A small motor of 17 g stands in a fitted socket on a toy's gearbox, which already stops it turning; this piece must keep it from lifting out when the toy is knocked or dropped. From the motor's axis and its flat rear end, the rear bearing boss is 6.1 mm across and 1.5 mm high, two terminals stand 6.6 mm to front and back, and two 5.2 mm posts with 1.7 mm screw holes stand 11.2 mm to left and right, level with the rear end. A capacitor is soldered across the terminals 3 mm above that face. The toy is made 100,000 times a year.

Post tops and motor end are level, so a flat bar does the job. It is moulded in ABS, 1.5 mm thick, and lies on all three at once.

The bar is 6 mm wide and runs from post to post, square to the line of the terminals. In the middle it widens to a ring of 9.5 mm with a 6.3 mm hole. The ring passes over the bearing boss and presses on the motor's end round it, not on the bearing. About 1.7 mm remains between ring and terminals, so they can't be bridged or trapped.

At 1.5 mm thick the bar ends level with the boss and stays well under the capacitor.

Two 2.4 mm holes take 2.2 mm screws into the posts. The piece is the same on both faces and both ends, so it can't be fitted wrongly.

The model, in build123d:

```python
"""Motor strap."""

from build123d import *

PLAY = 0.2  # of the hole round the motor's boss, across
SMALL_CLEAR = 2.4
STRAP_X, STRAP_T = 11.2, 1.5
DC_MOTOR_BOSS = 6.1  # boss round the shaft, diameter

with BuildPart() as strap:
    with BuildSketch():
        SlotCenterToCenter(2 * STRAP_X, 6)
        Circle(DC_MOTOR_BOSS / 2 + 1.7)
        Circle((DC_MOTOR_BOSS + PLAY) / 2, mode=Mode.SUBTRACT)
        with GridLocations(2 * STRAP_X, 1, 2, 1):
            Circle(SMALL_CLEAR / 2, mode=Mode.SUBTRACT)
    extrude(amount=STRAP_T)

result = strap.part
```
